A toy's wheel motor needs, near its output, a gear that halves the speed of a 10-tooth pinion (module 0.8, shift +0.35) 12.16 mm away. It must then turn the 20-tooth hub gear at half its own speed, through a 13-tooth idler (module 0.9, shift +0.15) 10.71 mm away. All teeth have a 20 degree pressure angle. From the idler's lower face, the idler spans 0 to 4.3 mm and the driving pinion reaches up to 8.2 mm. Another wheel turns just below -0.4 mm, and the case wall begins at 8.5 mm. A case boss 3.8 mm across holds the idler's pin from above, and ends at 4.42 mm. The gear runs on a fixed 2 mm steel pin, between case bosses about 4 mm across that end at -0.12 and 5.92 mm. With the toy's wheel held still, it passes 0.25 N m. Grease is allowed; 200,000 are made a year.

Half speed in and half speed out give a wheel of 20 teeth and a pinion of 10. One acetal moulding holds both, so the 0.25 N m crosses no pressed joint.

The pinion is the hard-worked end: 250 / 4.5 = 56 N on a 4.3 mm mesh. At module 0.9, with a form factor of about 0.335, that is about 43 MPa, against a yield near 65. Fully rounded roots and a profile shift of 0.25 help the small tooth count. The pinion runs 4.6 mm up to the wheel, so the wheel's face clears the idler by 0.3 mm.

The wheel takes the next 3.6 mm and ends 0.3 mm under the case. Its teeth reach 8.68 mm from the axis, and pass the idler's boss by 10.71 - 8.68 - 1.9 = 0.13 mm. Its middle is sunk by 1.6 mm, which leaves a 2 mm web and avoids a thick lump in the moulding. A deeper recess lets the upper boss reach in to the bore. The bore is 5.8 mm long and cored from both ends.

The model, in FreeCAD:

```python
"""Third gear. 20 and 10 teeth. The idler's lower face lies at z = -2.6."""

import math
import FreeCAD as App
import Part
from FreeCAD import Vector

DRAFT = 0.6
WHEEL_3, PINION_3 = (0.8, 20, -0.15, 1), (0.9, 10, 0.25, 0.95)
DEDENDUM, ROOT_ROUND, BACKLASH = 1.25, 0.3, 0.1  # in modules
MID_LAYER = (-2.6, 1.7)
TOP_LAYER = (2, 5.6)
GEAR_BORE = 2.1
GEAR_HUB_R = 1.9
LEAD_IN = 0.3
GEAR_HUB = (MID_LAYER[0], 3.2)


def polar(r, angle):
    return Vector(r * math.cos(math.radians(angle)), r * math.sin(math.radians(angle)), 0)


def turned(r0, z0, r1, z1):
    """A cone about Z, of radius r0 at z0 and r1 at z1."""
    return Part.makeCone(r0, r1, abs(z1 - z0), Vector(0, 0, z0), Vector(0, 0, math.copysign(1, z1 - z0)))


def post(r, z0, z1, angle=DRAFT):
    """A round boss or core pin of radius r at z0, narrowing toward z1."""
    return turned(r, z0, r - abs(z1 - z0) * math.tan(math.radians(angle)), z1)


def seat(r, mouth, floor, angle=0):
    """A blind hole for a pin, with a lead-in at its mouth."""
    throat = mouth + math.copysign(LEAD_IN, floor - mouth)
    wide = r + abs(floor - throat) * math.tan(math.radians(angle))
    return turned(wide + LEAD_IN, mouth, wide, throat).fuse(turned(wide, throat, r, floor))


def teeth(module, count, shift, addendum):
    """An involute spur gear, 20 degrees, with fully round roots and a tooth on +X; the backlash is shared with its mate."""
    pressure, pitch = math.radians(20), module * count / 2
    base, tip, root = pitch * math.cos(pressure), pitch + module * (addendum + shift), pitch - module * (DEDENDUM - shift)
    involute = lambda a: math.tan(a) - a
    thick = (math.pi / 2 + 2 * shift * math.tan(pressure) - BACKLASH / 2) / count + involute(pressure)
    half = lambda r: math.degrees(thick - involute(math.acos(min(base / r, 1))))
    foot = max(base, root + ROOT_ROUND * module)
    flank = [foot, foot + 0.45 * (tip - foot), tip]
    edges = []
    for k in range(count):
        at = 360 * k / count
        edges.append(Part.Arc(*[polar(r, at - half(r)) for r in flank]).toShape())
        edges.append(Part.LineSegment(polar(tip, at - half(tip)), polar(tip, at + half(tip))).toShape())
        edges.append(Part.Arc(*[polar(r, at + half(r)) for r in reversed(flank)]).toShape())
        edges.append(Part.Arc(polar(foot, at + half(foot)), polar(root, at + 180 / count), polar(foot, at + 360 / count - half(foot))).toShape())
    return Part.Face(Part.Wire(edges))


def toothed(gear, layer):
    z0, z1 = layer
    return teeth(*gear).extrude(Vector(0, 0, z1 - z0)).translated(Vector(0, 0, z0))


def dish(gear, inner, face, floor):
    """The ring that thins a wheel to its web."""
    rim = gear[0] * (gear[1] / 2 - DEDENDUM + gear[2]) - max(1.1, 2.2 * gear[0])
    return turned(rim, face, rim - 0.2, floor).cut(turned(inner, face, inner + 0.2, floor))


def gear_bore(z0, z1):
    """Cored from both ends, with a lead-in at each."""
    return [seat(GEAR_BORE / 2, end, (z0 + z1) / 2, DRAFT) for end in (z0, z1)]


def boss_room(face, hub_end):
    """Where a boss of the case reaches into a gear."""
    return post(GEAR_HUB_R + 0.3, face, hub_end)


part = toothed(WHEEL_3, TOP_LAYER).fuse(toothed(PINION_3, (MID_LAYER[0], TOP_LAYER[0]))).removeSplitter()
for room in [dish(WHEEL_3, 0.5, TOP_LAYER[1], TOP_LAYER[0] + 2), boss_room(TOP_LAYER[1], GEAR_HUB[1]), *gear_bore(*GEAR_HUB)]:
    part = part.cut(room)

result = part.removeSplitter()
Part.show(result)
```
